- A servo gear that must turn over a fixed post standing on its own axis. Heights are from the underside of its teeth.
- Post: 7.6 mm across up to 1.3 mm, then 5 mm across up to 4.2 mm.
- Driven at 9.3 mm centres by 11 teeth, module 0.3, 20 degrees, shift +0.4; reduction 51:11. That pinion ends at 1.5 mm.
- Carries a steel pinion above the post: its toothed end is 4.04 mm over the tips and sits from 4.3 to 6.5 mm. The pinion turns on a fixed 2 mm pin that stands in the post, and so bears the gear.
- Room: above 1.6 mm, another gear limits the radius to 5.9 mm; a wheel passes over at 6.9 mm.
- 0.17 N m and 22 N at the teeth in a stall, greased.
- Yearly need: 30,000.

The teeth sit low beside the post and the driven pinion sits above it, so the wheel becomes a hat: a toothed brim, a tube round the post and a thick crown.

The tube is 8.2 mm inside, 0.3 mm clear of the post, and 10.4 mm outside, which stays within the 5.9 mm radius. The crown is 2.2 mm thick, the full length of the pinion's seat, to hold the pinion square.

Brass C360 turns cleanly in such a deep hollow. The brim is 1.2 mm thick; its tooth roots are estimated at 220 MPa in a stall, against a yield of 310.

Crown and 4.0 mm bore are turned and reamed first, then the piece is hollowed from the other side and hobbed on its bore. The pinion's tips, 0.04 mm larger than the bore, bite into the brass and carry the torque.

The part in build123d (millimetres):

```python
"""Second wheel. The hat, which covers the post."""

from math import acos, cos, pi, radians, sin, tan
from typing import NamedTuple
from build123d import *

DECK_Z = 27.4


class Gear(NamedTuple):
    module: float
    teeth: int
    shift: float
    backlash: float = 0.02
    pressure_angle: float = 20

    @property
    def pitch_r(self):
        return self.module * self.teeth / 2

    @property
    def tip_r(self):
        return self.pitch_r + self.module * (1 + self.shift)

    @property
    def root_r(self):
        return self.tip_r - 2.25 * self.module


WHEEL_2 = Gear(0.3, 51, -0.4, 0.04)
END_PLAY = 0.1
GEAR_GAP = 0.4
FACE_1 = 1
FACE_2 = 1.2
FACE_4 = 4.8
BORE_2 = 4
BORE_LEAD_IN = 0.15
HAT_D, HAT_BORE, HAT_WEB, HAT_EDGE = 10.4, 8.2, 2.2, 0.6
BUSH_PROUD = 0.2
GEAR_1_Z = DECK_Z + BUSH_PROUD + END_PLAY
WHEEL_2_Z = GEAR_1_Z + FACE_1 + GEAR_GAP
GEAR_3_Z = WHEEL_2_Z + FACE_2 + GEAR_GAP
WHEEL_4_Z = GEAR_3_Z + END_PLAY
WHEEL_3_Z = WHEEL_4_Z + FACE_4 + GEAR_GAP
HAT_TOP = WHEEL_3_Z - GEAR_GAP
HAT_H = HAT_TOP - WHEEL_2_Z
UP = (Align.CENTER, Align.CENTER, Align.MIN)


def level(z):
    return Plane.XY.offset(z)


def tooth_gaps(gear, z=0):
    """The gaps between involute teeth; a tooth points along +x."""
    angle = radians(gear.pressure_angle)
    base_r, outer_r = gear.pitch_r * cos(angle), gear.tip_r + 0.1 * gear.module
    thickness = gear.module * (pi / 2 + 2 * gear.shift * tan(angle)) - gear.backlash

    def flank_point(r):
        roll = acos(min(base_r / r, 1))
        half_gap = pi / gear.teeth - thickness / (2 * gear.pitch_r) - (tan(angle) - angle) + (tan(roll) - roll)
        return r * cos(half_gap), r * sin(half_gap)

    start_r = gear.root_r + 0.25 * gear.module
    flank = [flank_point(start_r + (outer_r - start_r) * k / 5) for k in range(6)]
    other = [(x, -y) for x, y in flank]
    with BuildSketch() as gap:
        with BuildLine():
            Spline(*flank)
            ThreePointArc(flank[0], (gear.root_r, 0), other[0])
            Spline(*other)
            Polyline(other[-1], (outer_r + gear.module, 0), flank[-1])
        make_face()
    with BuildSketch(level(z)) as gaps:
        with PolarLocations(0, gear.teeth, start_angle=180 / gear.teeth):
            add(gap.sketch)
    return gaps.sketch


with BuildPart() as hat:
    Cylinder(HAT_D / 2, HAT_H, align=UP)
    chamfer(hat.edges().group_by(Axis.Z)[-1], HAT_EDGE)
    Cylinder(WHEEL_2.tip_r, FACE_2, align=UP)
    Cylinder(HAT_BORE / 2, HAT_H - HAT_WEB, align=UP, mode=Mode.SUBTRACT)
    with Locations((0, 0, HAT_H)):
        CounterSinkHole(BORE_2 / 2, BORE_2 / 2 + BORE_LEAD_IN, HAT_WEB, 90)
    extrude(tooth_gaps(WHEEL_2), FACE_2, dir=(0, 0, 1), mode=Mode.SUBTRACT)

result = hat.part
```
